- Core of a soft roller that presses on a saxophone reed and rolls along it.
- Tyre: silicone tube, 7 mm bore, 13 mm outside, 15 mm wide. It must not slip on the core.
- Axle: fixed steel pin, 4 mm.
- Fork: its cheeks stand 15.6 mm apart, centred on the tyre.
- Up to 10 N across the axle; the tyre's surface moves at 25 mm/s, 10 mm back and forth.
- Moving air at room temperature; no oil or grease near the reed.
- Six a year.

A dry bearing under a light load is a case for acetal on steel: 10 N on 4 × 15.2 mm is 0.16 MPa, next to nothing. The hub is a plain sleeve, turned from rod.

The bore is 4.1 mm, so it turns freely on the pin. Outside it is 7.4 mm, and the tyre must stretch by 0.4 mm, or 6 %, to go on. That grip replaces glue, and a worn tyre can be pulled off.

At 15.2 mm the hub is 0.1 mm longer than the tyre at each end. If the roller drifts sideways, acetal touches the fork and the rubber does not drag. It keeps 0.2 mm of play at each cheek.

The model, in FreeCAD:

```python
"""Lip hub."""

import FreeCAD as App
import Part
from FreeCAD import Vector

LIP_W = 15
HUB_D = 7
LIP_AXLE_D = 4

bore = LIP_AXLE_D + 0.1
d = HUB_D + 0.4
length = LIP_W + 0.2
start = -LIP_W / 2 - 0.1

hub = Part.makeCylinder(d / 2, length, Vector(0, 0, start))
axle_hole = Part.makeCylinder(bore / 2, length + 2, Vector(0, 0, start - 1))

result = hub.cut(axle_hole)
Part.show(result)
```
